A filter holder on a No. 8 rubber stopper (41 mm top, 33 mm bottom, 25 mm tall) stands in this piece, which drains it into a valve below. The datum is the top of the valve's 14.6 mm collar, where the piece lands: a G1/4 external thread rises 17 mm above it, and an O-ring of 14 mm bore and 2.5 mm cord lies round the collar on a face 2 mm lower. The stopper should sit 15 to 20 mm deep, with its mouth at least 75 mm above the datum so that a hand clears the stand. Vacuum of 85 kPa pulls the stopper in with about 100 N, and a spanner tightens the piece to 6 N m. It must weigh under 0.5 kg, drain fully and stand steam at 121 °C; 4,500 a year.

Vacuum, steam and a spanner all act on this cup, so I turn it from 316 stainless and polish it. It is 82 mm tall.

The mouth is 38.5 mm across and narrows by 0.32 mm per millimetre, like the stopper, which therefore touches along its whole side when 17.2 mm deep; a firm push squeezes the rubber and seats it 18 mm deep. The taper runs about 23 mm down, leaving 5 mm for the stopper to be drawn further. A sloping floor then leads to an 11.8 mm bore, so the floor holds no liquid.

Around the mouth the cup is 45 mm across, with a 3.25 mm wall. Below it only the bore needs metal, so the outside drops to 24 mm for 44 mm of height. That saves 0.4 kg; the cup weighs about 0.35 kg.

The foot is flat. It lands on the collar and squeezes the O-ring to 2 mm, or 20%. Two flats, 19 mm apart and 12 mm high, take the spanner and leave 2.9 mm of wall over the thread.

The part in CadQuery (millimetres):

```python
"""Cup."""

import cadquery as cq

G_D = 13.16
G_CORE = 11.8
G_STUB = 17
MOUTH = 0.2  # chamfer at a tapped mouth
CUP_D, CUP_H, CUP_SHOULDER, NECK_D, NECK_H, FLATS_AF, FLATS_H = 45, 82, 50, 24, 44, 19, 12
STOPPER_TOP = 41
STOPPER_FOOT = 33
STOPPER_H = 25
STOPPER_TAPER = (STOPPER_TOP - STOPPER_FOOT) / STOPPER_H
CUP_MOUTH, CUP_TAPER_L, CUP_FLOOR = 38.5, 24, 50  # inside


def outline(points):
    """A closed sketch through the corners; a third number rounds a corner."""
    corners = [p[:2] for p in points]
    sketch = cq.Sketch().polygon([*corners, corners[0]])
    for a, b, radius in (p for p in points if len(p) == 3):
        sketch = sketch.reset().vertices(cq.NearestToPointSelector((a, b, 0))).fillet(radius)
    return sketch.reset()


CUP_OUTSIDE = [(NECK_D / 2 - 0.8, 0), (NECK_D / 2, 0.8), (NECK_D / 2, NECK_H, 3), (CUP_D / 2, CUP_SHOULDER, 5), (CUP_D / 2, CUP_H - 1), (CUP_D / 2 - 1, CUP_H)]
CUP_INSIDE = [(CUP_MOUTH / 2 + 0.6, CUP_H), ((CUP_MOUTH - STOPPER_TAPER) / 2, CUP_H - 1), ((CUP_MOUTH - STOPPER_TAPER * CUP_TAPER_L) / 2, CUP_H - CUP_TAPER_L, 3), (G_CORE / 2, CUP_FLOOR)]
CUP_TAP_L = G_STUB + 3

cup = (
    cq.Workplane("XZ")
    .placeSketch(outline([*CUP_OUTSIDE, *CUP_INSIDE, (G_CORE / 2, CUP_TAP_L), (G_D / 2, CUP_TAP_L), (G_D / 2, MOUTH), (G_D / 2 + MOUTH, 0)]))
    .revolve(360, (0, 0, 0), (0, 1, 0))
)
flats = (
    cq.Workplane("XY")
    .rarray(1, FLATS_AF + NECK_D, 1, 2)
    .rect(NECK_D, NECK_D)
    .extrude(FLATS_H)
)

result = cup.cut(flats)
```
